- Closes the back of a rack modem and carries the rear edge of its top.
- Datum: middle of the width, underside; x right seen from the front, z up, depths forward from the outer rear face (mm).
- Tray: its rear face lies 1 deep, with M3 threads at x=0/±210.5, z=5.5, for screws with thin countersunk heads, 6 x 0.8. Its tall upstand has 5.2 holes at x=−193 and −150, z=30, where the two should brace each other against a 100 N push on the mains plug.
- Mains inlet flange: 34 x 26 at x=−171.5, z=19.
- Lock knob: 8.6 high at z=19, sweeping x=−196.5 to −190.5.
- F port: 9.5 mm thread at x=0, z=15.5.
- Cover: ends 440.4 apart inside; top's underside z=42.7, from 1.8 deep forward. Spring fingers press up from below at 4.5 deep. A hand may lean there with 100 N.
- Vents at most 2 mm wide; signals reach 1218 MHz.
- 50,000 needed each year.

The top needs a ledge and the fingers need something to pinch, so I fold an 8 mm return forward along the upper edge, its face at z=42.7. Galvanised steel of 1.0 mm from a progressive die does this in one bend. The outside is painted, with the contact faces masked.

The panel is 440 wide, 0.2 clear of each cover end. Its openings follow the neighbours: 34.6 x 26.6 for the flange, 6.3 x 9.2 for the knob's sweep, and 10.5 for the F thread. Opposite the upstand's two holes the sheet stays plain, so studs can be welded there.

Fifteen vents, 20 x 1.9, sit at z=37, where warm air gathers. Their half-wave is near 7.5 GHz, far above the signals. Five long ones, 76.2 x 1.6 at z=39, would open 7% more, but 100 N at mid-slot would bend the strip above to about 460 MPa, and this steel yields near 250. The fold would also drag them out of shape, as slots should end 2.8 below the bend (twice the sheet plus the inside radius), not 1.1.

The short vents end 2.95 below the bend and still clear the tray's upstand, whose top is at z=35. With 100 N at mid-slot the strip takes 100 x 20 / 8 = 250 N mm on a section modulus of 5.5 mm3, or about 45 MPa. The webs between the vents are 6.4 wide, and an 80 mm hand rests on three of them. Its 100 N bears about 4.4 forward of the wall's middle: 440 N mm on 3 x 6.4 x 1² / 6 = 3.2 mm3 makes about 140 MPa. Even if it all bears on the return's front edge, 7.5 forward, the webs see about 235, so the panel carries the hand.

The model, in FreeCAD:

```python
"""Rear panel. y = 0 is the middle of the case's depth: the outer rear face lies at y = 40, and forward is -y."""

import math

import FreeCAD as App
import Part
from FreeCAD import Vector

L, D, H = 442.4, 80, 43.7
REAR = D / 2
T, R = 1, 0.8  # case sheet and its inside bend radius
BEND = R + T
RELIEF = BEND + 0.5  # a wall grows wider than its bend from here on
SEAM = 0.2
VENTS, VENT_H, VENT_WEB, VENT_X = 15, 1.9, 6.4, 7.1  # the webs carry a hand on the top
CSK_M3 = 6.5
CSK_DEPTH = 0.7
LEDGE = 8  # the return on which the top lies
REAR_VENT, REAR_VENT_Z = 20, 37  # short for strength, and low enough for the fold to leave them in shape
REAR_SCREWS = [(x, 5.5) for x in (-210.5, 0, 210.5)]  # x, z
COAX_X, COAX_Z, COAX_CLEAR = 0, 15.5, 10.5
INLET_X, INLET_Z, INLET_FLANGE = -171.5, 19, (34, 26)
INLET_WINDOW = (INLET_FLANGE[0] + 0.6, INLET_FLANGE[1] + 0.6)
KNOB_X, KNOB = 25, (2, 8.6)  # the lock's knob when open: its outer face from the inlet's middle, thickness and height
LOCK_TRAVEL = 4
PLAY = 0.15
TRAY_L, TRAY_REAR = L - 2 * (T + SEAM), REAR - T


def vent_middles(length):
    return [VENT_X + (i - (VENTS - 1) / 2) * (length + VENT_WEB) for i in range(VENTS)]


def windows(points, width, height, radius):
    """Cutters for rounded windows through the rear wall, at places (x, z)."""
    cutters = []
    for x, z in points:
        box = Part.makeBox(width, T, height, Vector(x - width / 2, REAR - T, z - height / 2))
        corners = [e for e in box.Edges if abs(e.tangentAt(e.FirstParameter).y) > 0.9]
        cutters.append(box.makeFillet(radius, corners))
    return cutters


# the wall and its return, folded from one strip
top = H - T
end = -(TRAY_L / 2 - T)


def at(y, z):
    return Vector(end, y, z)


def line(a, b):
    return Part.LineSegment(a, b).toShape()


def bend(a, b, radius):
    middle = radius * math.sqrt(0.5)
    return Part.Arc(a, at(REAR - BEND + middle, top - BEND + middle), b).toShape()


outer_low, outer_high = at(REAR, top - BEND), at(REAR - BEND, top)
inner_low, inner_high = at(TRAY_REAR, top - BEND), at(REAR - BEND, top - T)
profile = Part.Wire([
    line(at(REAR, 0), outer_low),
    bend(outer_low, outer_high, BEND),
    line(outer_high, at(REAR - LEDGE, top)),
    line(at(REAR - LEDGE, top), at(REAR - LEDGE, top - T)),
    line(at(REAR - LEDGE, top - T), inner_high),
    bend(inner_high, inner_low, R),
    line(inner_low, at(TRAY_REAR, 0)),
    line(at(TRAY_REAR, 0), at(REAR, 0)),
])
strip = Part.Face(profile).extrude(Vector(TRAY_L - 2 * T, 0, 0))
wall = Part.makeBox(TRAY_L, T, H - T - RELIEF, Vector(-TRAY_L / 2, TRAY_REAR, 0))

vents = windows([(x, REAR_VENT_Z) for x in vent_middles(REAR_VENT)], REAR_VENT, VENT_H, 0.5)
inlet = windows([(INLET_X, INLET_Z)], *INLET_WINDOW, 1.5)
knob = windows(
    [(INLET_X - KNOB_X + (KNOB[0] + LOCK_TRAVEL) / 2, INLET_Z)],
    KNOB[0] + LOCK_TRAVEL + 2 * PLAY,
    KNOB[1] + 4 * PLAY,
    0.3,
)
forward = Vector(0, -1, 0)
coax = Part.makeCylinder(COAX_CLEAR / 2, T, Vector(COAX_X, REAR, COAX_Z), forward)

screws = []
for x, z in REAR_SCREWS:
    place = Vector(x, REAR, z)
    screws.append(Part.makeCylinder(CSK_M3 / 2 - CSK_DEPTH, T, place, forward))
    screws.append(Part.makeCone(CSK_M3 / 2, CSK_M3 / 2 - CSK_DEPTH, CSK_DEPTH, place, forward))

panel = strip.fuse(wall).removeSplitter()
result = panel.cut(vents + inlet + knob + [coax] + screws)
Part.show(result)
```
